Two small drawers hold the glasses of a laser welding head. Their front plates close against the head, and dust that creeps in there burns onto the glass. This part seals the joint.

Datum: the upper slot's centre.

- Two slots, 28 × 11 mm, the second 15 below. Seen from outside, the upper slot's lower right corner and the lower slot's lower left corner lean in by 1.2.
- Each slot's edge has a 0.5 mm bevel.
- The head's face is flat over 31 mm of width, then bevelled.
- The front plates are 36 wide and reach from 13.5 above to 28.5 below. Closed, they stand 0.8 mm off the face.
- M3 screws at ±11, 9.5 above and 24.5 below.
- It stays on the head when a drawer is pulled.
- Warm, near the beam. 300 a year.

With 0.8 mm between plate and head, a 1 mm sheet is squeezed by a fifth, enough to seal and little enough to spring back. Silicone stands the warmth, but it is the wrong rubber beside these glasses: it gives off siloxane vapour, which settles on them and burns in under the beam as the dust does. The sheet is therefore FKM, which stands the warmth too, in a soft grade of 60 Shore A: the usual 75 is about twice as stiff, and each plate has only two M3 screws to squeeze it. Self-adhesive sheet stays on the head while the drawers come and go, and a knife plotter needs no die. The adhesive is acrylic, as a silicone one gives off the same vapour. FKM must not be laser-cut, as it then gives off hydrogen fluoride.

One piece serves both drawers. It is 35 × 42 mm, so it stays just inside the front plates at the sides. The openings follow the slots, leaning sides included, with 0.3 mm of room so that a drawer doesn't catch the edge and peel it. A 3.4 mm strip remains between them, and the four screw holes are 3.4 mm.

The weak place is at the sides. Slot bevel and outer bevel leave only 1 mm of flat land there, so the gasket is a dust seal and no more.

The part in CadQuery (millimetres):

```python
"""Drawer gasket. Its origin is the upper slot's."""

import cadquery as cq

clearances = {3: 3.4, 4: 4.5, 5: 5.5, 6: 6.6, 8: 9, 10: 11, 16: 17.5}

drawer_z, drawer_slot = (-144, -159), (28, 11, 30)  # wide, high, deep
drawer_hands = (1, -1)
drawer_lean = 1.2
gasket_thick = 1  # FKM sheet, 60 Shore A, with acrylic adhesive; cut by knife, never by laser
drawer_bolts = [[(x, 9.5 * hand) for x in (-11, 11)] for hand in drawer_hands]
corner = 3.2  # radius of the slots' corners


def slot_outline(hand):
    """One side leans, a different one in each slot: a drawer fits only its own, and only the right way up.

    These are the centres of the corners' arcs, anticlockwise."""
    wide, high, _ = drawer_slot
    x1, y1 = wide / 2 - corner, high / 2 - corner
    centres = [(-x1, -y1), (x1, -y1), (x1, y1), (-x1, y1)]
    return [(x - hand * drawer_lean * (y < 0 < hand * x), y) for x, y in centres]


bottom, top = drawer_z[1] - drawer_z[0] - 13.5, 13.5
part = (
    cq.Workplane("XY")
    .center(0, (bottom + top) / 2)
    .rect(35, top - bottom)
    .extrude(gasket_thick)
    .edges("|Z")
    .fillet(3)
)

for z, hand, bolts in zip(drawer_z, drawer_hands, drawer_bolts):
    plane = cq.Workplane("XY", origin=(0, z - drawer_z[0], 0))
    slot = plane.polyline(slot_outline(hand)).close().offset2D(corner + 0.3).extrude(gasket_thick)
    part = part.cut(slot)

    plane = cq.Workplane("XY", origin=(0, z - drawer_z[0], 0))
    holes = plane.pushPoints(bolts).circle(clearances[3] / 2).extrude(gasket_thick)
    part = part.cut(holes)

result = part
```
